You are designing the rear half of a toy robot's upper arm, which links a shoulder bearing to a forearm with a fixed elbow.

Datum: the shoulder's axis at the shoulder's outer face; x outward, z up.
- The shoulder has a 19.3 mm bore in a wall about 1.6 mm thick just inside the datum. The arm must not pull out of it.
- A notched ring with a hexagonal bore, 14.5 mm across flats, sits from x −9 to −17 and must turn with the arm.
- The elbow's centre is at x 22.1, z −36. The forearm's seam is turned 45° from this one about x. The forearm has a 27.6 mm round opening, leaning 20° outward, and 1.6 mm pads on both sides of the elbow, the inner one from 14.2 to 15.8 mm off its centre.
- The front half has a screw boss at x 12.5, z −11.5.

The mirrored version passes four 0.9 mm leads. At the wrist, on a lever of 113 mm about the shoulder, a child pushes sideways with 30 N. 200,000 a year.

The push makes 3.4 N m at the shoulder. The journal is 19 mm outside and 14.2 mm inside, a section modulus of 463 mm³ for both halves, so the stress is 7 MPa. ABS takes that, and moulding gives bearing, key and curved tube in one shot.

Behind the shoulder's wall a flange of 22.4 mm keeps the arm in. Further in, the stub becomes a hexagon of 14.4 mm, which drives the ring without a screw.

Outside, a 27 mm tube with a 2.4 mm wall bends down to the elbow. Flat ears there reach through the forearm's pads. Their section is a flattened hexagon with two long diagonals 45° apart. One lies in this seam and one in the forearm's, so both pairs of moulds can draw, and the shape can't turn in its seat.

Two ribs brace the tube behind the ears, with a 10 mm way through for leads; the stub's bore is 9.4 mm. One well at the back sinks the screw's head.

The part in build123d (millimetres):

```python
"""Left upper arm back."""

import math
from collections import namedtuple
from functools import cache
from itertools import groupby
from build123d import *

ELBOW_DROP, ELBOW_BEND = 36, 45
SKIN_WALL = 1.4
FAR = 70
SIDE, FRONT, TOP = "YZX", "XZY", "XYZ"  # two axes of a sketch, then the axis it is drawn out along
LAP_H, LAP_STEP = 0.8, 1.5  # height of the step in the seams, and the pitch of the points that it is drawn through
PIN_DRAFT, SHUT_OFF = 0.55, 3  # lean of pins and ribs, and of the windows' edges where steel shuts on steel
PILOT, BOSS_D, WELL_D, WELL_FLOOR, SPIGOT, SCREW_HOLE = 2.08, 5.5, 5.6, 1.6, 1, 2.8  # for 2.6 mm tapping screws
JOURNAL_D = 19
FLANGE_D = 22.4
HEX_AF = 14.4
RING_X = -9
RING_W = 5
TUBE_D, BEND_CENTRE, BEND_R, BEND_END, DISC_D = 27, (-15, -27.5), 32, 20, 41
TUBE_FLUTE = (1.4, 0.6)  # width and depth of the flute along the tube's front and back
TUBE_WALL = 2.4
STUB_BORE = 9.4
EAR_REACH = 16
EAR_R = 5.6
EAR_OUT = 0.8
BLADE_X, BLADE = (-16, -12), [(EAR_R, 90), (9, 180), (13, 225), (13, 270)]  # the front half's inner ear runs on as a blade, which takes the elbow's moment: radius, angle
BULKHEADS, BULKHEAD_HOLE = (4, -3.5), 10  # ribs across the tube behind the ears, from the elbow, and their hole for the leads
UPPER_SCREWS = [(12.5, -11.5, 0)]
Form = namedtuple("Form", "outer hollow holes axes side level", defaults=[0])
ADD = Mode.ADD
CUT = Mode.SUBTRACT


def point(axes, a, b, c):
    """The point that has a, b and c on the three axes named."""
    return Vector(**dict(zip(axes, (a, b, c))))


def outline(points, axes, level, grow=0.0, r=0.0):
    """A closed outline at that level of the third axis, grown all round, with round corners (a third number: that corner's radius)."""
    flat = [Vector(p[0], p[1]) for p in points]
    way = math.copysign(1, sum(a.cross(b).Z for a, b in zip(flat, flat[1:] + flat[:1])))
    runs = [(b - a).normalized() for a, b in zip(flat, flat[1:] + flat[:1])]
    corners, at = [], lambda v: point(axes, v.X, v.Y, level)
    for k, p in enumerate(flat):
        a, b = runs[k - 1], runs[k]
        p = p + Vector(a.Y + b.Y, -a.X - b.X) * (way * grow / (1 + a.dot(b)))
        radius, turn = points[k][2] if len(points[k]) > 2 else r, math.acos(a.dot(b))
        if radius:
            radius = max(radius + grow * way * math.copysign(1, a.cross(b).Z), 0.2)
            back = radius * math.tan(turn / 2)
            corners.append([at(p - a * back), at(p + (b - a).normalized() * radius * (1 / math.cos(turn / 2) - 1)), at(p + b * back)])
        else:
            corners.append([at(p)])
    arcs = lambda c: [Edge.make_three_point_arc(*c)] if len(c) > 1 else []
    return Wire([e for c, d in zip(corners, corners[1:] + corners[:1]) for e in (*arcs(c), Edge.make_line(c[-1], d[0]))])


def side_face(a, b):
    """The face between two edges that lie one over the other: a plane, or part of a cone."""
    if a.geom_type == GeomType.LINE:
        return Face(Wire.make_polygon([a @ 0, a @ 1, b @ 1, b @ 0]))
    normal = (a @ 0 - a.arc_center).cross(a % 0).normalized()
    if (b.arc_center - a.arc_center).cross(normal).length > 1e-6:
        return Face.make_surface_from_curves(a, b)
    return Face.revolve(Edge.make_line(a @ 0, b @ 0), math.degrees(a.length / a.radius), Axis(a.arc_center, normal))


def between(first, second):
    """The solid between two outlines of as many edges."""
    return Solid(Shell([Face(first), *map(side_face, first.edges(), second.edges()), Face(second)])).fix()


def prism(points, axes, start, end, draft=1.0, r=0.0, grow=0.0):
    """An outline extruded along the third axis from start to end; it narrows by draft on the way."""
    if not draft:
        return Solid.extrude(Face(outline(points, axes, start, grow, r)), point(axes, 0, 0, end - start))
    less = abs(end - start) * math.tan(math.radians(draft))
    return between(outline(points, axes, start, grow, r), outline(points, axes, end, grow - less, r))


def rod(at, axes, start, end, d, draft=0.0, d_end=None):
    """A round pin along the third axis, d across at start."""
    plane = Plane(point(axes, *at, start), z_dir=point(axes, 0, 0, end - start))
    d_end = d_end or d - 2 * abs(end - start) * math.tan(math.radians(draft))
    return Solid.make_cone(d / 2, d_end / 2, abs(end - start), plane) if abs(d - d_end) > 1e-6 else Solid.make_cylinder(d / 2, abs(end - start), plane)


def turned(profile, at, axes, smooth=None):
    """A body of revolution about the third axis; profile: (radius, level). smooth: (first, last) of the points that lie on a curve."""
    points = [point(axes, at[0] + r, at[1], z) for r, z in profile]
    first, last = smooth or (0, 0)
    edges = [Edge.make_line(a, b) for k, (a, b) in enumerate(zip(points, points[1:] + points[:1])) if not first <= k < last]
    if smooth:
        edges.insert(first, Edge.make_spline(points[first:last + 1]))
    axis = Axis(point(axes, *at, 0), point(axes, 0, 0, 1))
    return Solid.revolve(Face(Wire(edges)), 360, axis).rotate(axis, 31)


def box(a0, a1, b0, b1):
    return [(a0, b0), (a1, b0), (a1, b1), (a0, b1)]


def polar(r, angle):
    return r * math.cos(math.radians(angle)), r * math.sin(math.radians(angle))


def pilot(at, axes, mouth, end, d=PILOT, draft=PIN_DRAFT):
    """A cored hole for a tapping screw or a pin, with its lead-in."""
    way = math.copysign(1, end - mouth)
    tip = d / 2 - abs(end - mouth) * math.tan(math.radians(draft))
    return turned([(0, mouth - way * 0.2), (d / 2 + 0.4, mouth - way * 0.2), (d / 2, mouth + way * 0.4), (tip, end), (0, end)], at, axes)


def below_seam(axes, side, reach=450, depth=FAR, level=0):
    return prism(box(-reach, reach, -reach, reach), axes, side * level, -side * depth, 0)


def screw_seats(spots, axes, side, heads, room):
    """For screws at (a, b, level) with their heads on the side named: this half's wells or bosses, their blind holes, and the wells' bores."""
    solid, blind, bores = [], [], []
    for *at, level in spots:
        if side == heads:
            floor = level + side * (SPIGOT + WELL_FLOOR)
            solid.append(rod(at, axes, level, side * FAR, WELL_D + 2.8, -PIN_DRAFT))
            blind.append(turned([(0, level - side), (BOSS_D / 2 + 0.5, level - side), (BOSS_D / 2 + 0.1, level + side * SPIGOT), (SCREW_HOLE / 2, level + side * SPIGOT), (SCREW_HOLE / 2, floor), (0, floor)], at, axes))
            bores.append(rod(at, axes, floor, side * FAR, WELL_D, -PIN_DRAFT))
        else:
            top = level - side * SPIGOT
            hits = room.find_intersection_points(Axis(point(axes, *at, 0), point(axes, 0, 0, side)))
            depth = min(max(p.dot(point(axes, 0, 0, side)) for p, _ in hits) - side * top - 0.8, 10.5 * PILOT)
            solid.append(rod(at, axes, top, side * FAR, BOSS_D, -PIN_DRAFT))
            blind.append(pilot(at, axes, top, top + side * depth))
    return solid, blind, bores


def lapped(form, room, wall=SKIN_WALL):
    """Steps the seam wherever the wall runs unbroken: a tongue on the minus half lies in a rebate of the plus half."""
    up, strips = point(form.axes, 0, 0, 1), []
    level = Face.make_rect(900, 900, Plane(up * form.side * 0.1, z_dir=up))
    inside = (room & level).faces().sort_by(SortBy.AREA)[-1]
    whole, cored = ((solid & level).faces() for solid in (form.outer, form.hollow))
    in_wall = lambda p: any(f.is_inside(p) for f in whole) and not any(f.is_inside(p) for f in cored)
    for edge in inside.outer_wire().edges().filter_by(lambda e: e.length > 7 * LAP_STEP):
        steps, way = int(edge.length / LAP_STEP), -1 if inside.is_inside(edge @ 0.5 + (edge % 0.5).cross(up) * 0.1) else 1
        stations = [(edge @ (k / steps), (edge % (k / steps)).cross(up) * way) for k in range(1, steps)]
        for walled, run in groupby(stations, lambda s: all(in_wall(s[0] + s[1] * wall * part) for part in (0.1, 0.85))):
            run = [(p - up * p.dot(up), out) for p, out in run]
            run, near, far, top = (run[2:-2], 0.05, wall / 2 - 0.05, LAP_H) if form.side < 0 else (run[1:-1], -0.4, wall / 2 + 0.05, LAP_H + 0.1)
            if walled and len(run) > 3:
                sides = [[Edge.make_spline([p + out * d + up * z for p, out in run]) for d in (near, far - less)] for z, less in ((0, 0), (top, 0.1))]
                strips.append(Solid.make_loft([Wire([a, Edge.make_line(a @ 1, b @ 1), b.reversed(), Edge.make_line(b @ 0, a @ 0)]) for a, b in sides], True))
    with BuildPart() as hollow:
        add(form.hollow)
        add(strips, mode=CUT if form.side < 0 else ADD)
    return form._replace(hollow=hollow.part)


def half_shell(form):
    with BuildPart() as shell:
        add(form.outer)
        add(below_seam(form.axes, form.side, 400, 45))
        add(form.hollow, mode=CUT)
        if form.holes:
            add(form.holes, mode=CUT)
    return shell.part.solid()


def hexagon(flats):
    return [polar(flats / math.sqrt(3), 90 + 60 * k) for k in range(6)]


TUBE_END = Vector(BEND_CENTRE[0] + polar(BEND_R, BEND_END)[0], 0, BEND_CENTRE[1] + polar(BEND_R, BEND_END)[1])
TUBE_WAY = Vector(polar(1, BEND_END)[1], 0, -polar(1, BEND_END)[0])
ELBOW = TUBE_END + TUBE_WAY * ((-ELBOW_DROP - TUBE_END.Z) / TUBE_WAY.Z)


def bent_tube(d, beyond):
    end = Face(Wire.make_circle(d / 2, Plane(TUBE_END, x_dir=(0, 1, 0), z_dir=TUBE_WAY))).rotate(Axis(TUBE_END, TUBE_WAY), 65)
    return Solid.revolve(end, 75, Axis((BEND_CENTRE[0], 0, BEND_CENTRE[1]), (0, -1, 0))) + Solid.extrude(end, ELBOW - TUBE_END + TUBE_WAY * beyond)


def ear_span(reach, out, drop=9):
    """Between the ears' ends, seen from the front; the outer one leans as the tube does."""
    return [(-reach, drop), (-reach, -drop), *(((reach + out) / -TUBE_WAY.Z + z * TUBE_WAY.X / TUBE_WAY.Z, z) for z in (-drop, drop))]


def elbow_ears(play=0.0, out=EAR_OUT):
    """A flattened hexagon whose two long diagonals lie in the seams of upper arm and forearm."""
    return Pos(ELBOW) * (prism(ear_span(EAR_REACH + 0.05 + play, out), FRONT, -10, 10, 0) & prism([polar(r, a + turn) for turn in (0, 180) for r, a in ((EAR_R, 90), (EAR_R, 90 - ELBOW_BEND), (0.65 * EAR_R, -ELBOW_BEND / 2))], SIDE, -25, 25, 0, grow=play))


def elbow_blade(play=0.0):
    return Pos(ELBOW) * prism([polar(*p) for p in BLADE], SIDE, BLADE_X[0] - 0.05 - play, BLADE_X[1] + 0.05 + play, 0, grow=play)


@cache
def upper_arm_form(side):
    """Side -1 is the front half."""
    lean = math.tan(math.radians(0.6))
    facing = lambda x: Plane((x, 0, 0), z_dir=(1, -side * lean, 0))
    with BuildPart() as outer:
        add(bent_tube(TUBE_D, 13))
        with BuildSketch(Plane.XZ.offset(-side * (TUBE_D / 2 - TUBE_FLUTE[1]))):
            with BuildLine():
                CenterArc(BEND_CENTRE, BEND_R, BEND_END, 45)
                PolarLine((TUBE_END.X, TUBE_END.Z), (ELBOW - TUBE_END).length - 7, BEND_END - 90)
            trace(line_width=TUBE_FLUTE[0])
        extrude(amount=-side * 2, mode=CUT)
        split(bisect_by=Plane(ELBOW + TUBE_WAY * 7, z_dir=(0, side * lean, -1)), keep=Keep.BOTTOM)
        split(bisect_by=Plane.YZ.offset(1), keep=Keep.TOP)
        add(turned([(0, -1), (DISC_D / 2 + 0.2, -1), (DISC_D / 2 - 0.5, 2), (0, 4.5)], (0, 0), SIDE).split(facing(0), Keep.TOP))
        add(turned([(0, RING_X), (JOURNAL_D / 2 - 1, RING_X), (JOURNAL_D / 2, RING_X + 1), (JOURNAL_D / 2, -4), (FLANGE_D / 2, -3.9), (FLANGE_D / 2, -2.2), (JOURNAL_D / 2, -2.1), (JOURNAL_D / 2, 0.7), (0, 0.7)], (0, 0), SIDE))
        add([prism(hexagon(HEX_AF), SIDE, RING_X + 1, RING_X - RING_W - 2.5, 0), elbow_ears() & Pos(ELBOW) * prism(ear_span(EAR_REACH, EAR_OUT / 2), FRONT, 0, side * 10, 0.6)])
        if side < 0:
            add(elbow_blade() & Pos(ELBOW) * prism(box(*BLADE_X, -20, 20), FRONT, 0, -15, 0.6))
    with BuildPart() as room:
        add(bent_tube(TUBE_D - 2 * TUBE_WALL, 14))
        split(bisect_by=facing(TUBE_WALL + 0.8), keep=Keep.TOP)
        add(turned([(0, RING_X - 9), (STUB_BORE / 2, RING_X - 9), (STUB_BORE / 2 + 0.1, RING_X + 2), (JOURNAL_D / 2 - TUBE_WALL, RING_X + 3), (JOURNAL_D / 2 - TUBE_WALL, 3.8), (0, 4.2)], (0, 0), SIDE))
    bosses, pilots, holes = screw_seats(UPPER_SCREWS, FRONT, side, 1, room.part)
    with BuildPart() as hollow:
        add(room.part & prism(box(RING_X - RING_W - 3.3, FAR, (ELBOW + TUBE_WAY * 8).Z, FAR), FRONT, 0, side * TUBE_D, SHUT_OFF))  # the core leans where it leaves the two ends
        add(below_seam(FRONT, side))
        add(bosses, mode=CUT)
        for z in BULKHEADS:
            add(Pos(ELBOW) * (prism(box(-20, 20, z - 0.7, z + 0.7), FRONT, 0, side * 15, -PIN_DRAFT) - rod((0, 0), TOP, z - 2, z + 2, BULKHEAD_HOLE)), mode=CUT)
        add(pilots)
    return lapped(Form(outer.part, hollow.part, holes, FRONT, side), room.part, TUBE_WALL)


@cache
def make_left_upper_arm_back():
    return half_shell(upper_arm_form(1))


result = make_left_upper_arm_back()
```
